- Job: sealing face and screw anchorage for the lid of an IP66 terminal box.
- It is welded to the open end of a 2 mm stainless box, 94 x 118 mm outside. Datum: the box's centre, on the sealing face.
- The lid's skirt is 121 x 139 mm inside and drops over this part.
- Four M5 lid screws at x ±53, z ±62. Their threads lie 1.0 to 5.5 mm under the sealing face.
- A sponge gasket, 104 x 128 mm outside with 16 mm corners, is pressed on the face. Four 8 mm spacers round the screws set the lid's height.
- Hands and wires go in through the opening.
- Load: a 200 N push on the lid, through the spacers; the gasket's push back on the screws.
- Salt air; the lid is opened for service. 1,000 a year.

The face must stay flat after welding and hold threads that are used again and again. Folded box edges would give neither, so this is a separate frame of 316, 5 mm thick and laser cut.

The thickness comes from the screws: 4 mm of their thread engages in 5 mm of metal. The holes lie outside the box's walls and outside the gasket, whose round corners clear the spacers by 2 mm, so a screw never opens the sealed space. They are drilled and tapped after welding, when the heat can no longer shift them. The screws are A4 stainless and can gall in 316 when dry, so their threads get anti-seize paste each time the lid is closed.

Outside it is 119 x 137 mm, which leaves 1 mm all round inside the lid's skirt and 4 mm of metal beyond each thread. The window is 86 x 110 mm with 4 mm corners. It reaches 2 mm inside the box's walls, which backs the weld and gives the gasket a 9 mm wide seat, 7.8 mm at the corners.

The part in OpenSCAD (millimetres):

```openscad
// Box rim. z = 0 is the face welded to the box; the sealing face is at z = 5.
// The brief's z lies along y here.

$fn = 96;

m5 = 5;
box_w = 94;
box_h = 118;
box_t = 2;
rim_w = 119;
rim_h = 137;
rim_t = 5;
rim_r = 4;
mouth_w = box_w - 4 * box_t;
mouth_h = box_h - 4 * box_t;
lid_screws = [for (x = [-53, 53], z = [-62, 62]) [x, z]];

module rounded_rectangle(w, h, r) {
    offset(r = r)
        square([w - 2 * r, h - 2 * r], center = true);
}

module rim() {
    linear_extrude(height = rim_t)
        difference() {
            rounded_rectangle(rim_w, rim_h, rim_r);
            rounded_rectangle(mouth_w, mouth_h, rim_r);
            for (p = lid_screws)
                translate(p)
                    circle(d = m5);
        }
}

rim();
```
